A robot's hollow arm has a service opening under its elbow, and cables turn upward just above it. This part closes the opening and carries the clip that guides them. Sizes in mm from the opening's centre, x along the arm.

- Opening 68 x 55, in a recess of 83 x 73 with corner radius 24.5.
- M3 threads in the recess at x ±16, y ±31.5, 6 deep.
- The clip stands inside, with two M4 screws at x -5, y ±21 and nuts above its feet.
- The underside passes over workpieces: no screw head may stand out.
- The cables can pull with 50 N.
- It comes off to drain the oil of the elbow's gear. The valve hangs over the opening at x -2, y 19 and ends 11 above the plate.
- 500 a year, painted like the arm, dry rooms.

Nothing here needs more than a flat plate. I laser cut it from 5052 sheet, 82 x 72 x 3 mm with 24 mm corners, so it drops into the recess with half a millimetre to spare on each side.

The thickness comes from the screw heads. All six holes are countersunk from below. An M4 head needs 2.2 mm of depth, and 3 mm leaves some sheet under it; 2 mm would not hold it flush. The load needs less: 50 N in the middle of the 63 mm between the screw rows gives about 6 MPa.

The clip is screwed to the plate first, so both go on together. For draining, the plate has to come off without the clip: tied to it, the plate comes down only as far as the cables' slack allows. The brief promises no slack, and one foot of the clip stands right under the valve. Loose nuts would turn with their screws, out of reach above the plate, so I ask the clip's designer to weld an M4 nut onto each foot. Only this clip needs them; the robot's other clips are screwed into threads and stay plain. With the welded nuts all six screws come out from below, the plate comes off, and the clip slides 12 mm along the cables toward the shoulder, clear of the valve.

The part in CadQuery (millimetres):

```python
"""Elbow cover."""

import cadquery as cq

CLEARANCE = {3: 3.4, 4: 4.5}  # ISO 273 medium
SINK = {3: 6.72, 4: 8.96}  # heads to ISO 10642


def pairs(*spots):
    """Each place and its mirror image across the middle plane."""
    return [(x, side * y) for x, y in spots for side in (1, -1)]


SADDLE_SPAN = 42
HATCH = (82, 72, 3, 24)
HATCH_AT = pairs((-16, 31.5), (16, 31.5))
HATCH_SADDLE_X = -5

result = (
    cq.Workplane("XY")
    .box(*HATCH[:3], centered=(True, True, False))
    .translate((0, 0, -HATCH[2]))
    .edges("|Z")
    .fillet(HATCH[3])
    .faces("<Z")
    .workplane(origin=(0, 0, -HATCH[2]))
    .pushPoints(HATCH_AT)
    .cskHole(CLEARANCE[3], SINK[3], 90)
    .faces("<Z")
    .workplane(origin=(0, 0, -HATCH[2]))
    .pushPoints(pairs((HATCH_SADDLE_X, SADDLE_SPAN / 2)))
    .cskHole(CLEARANCE[4], SINK[4], 90)
)
```
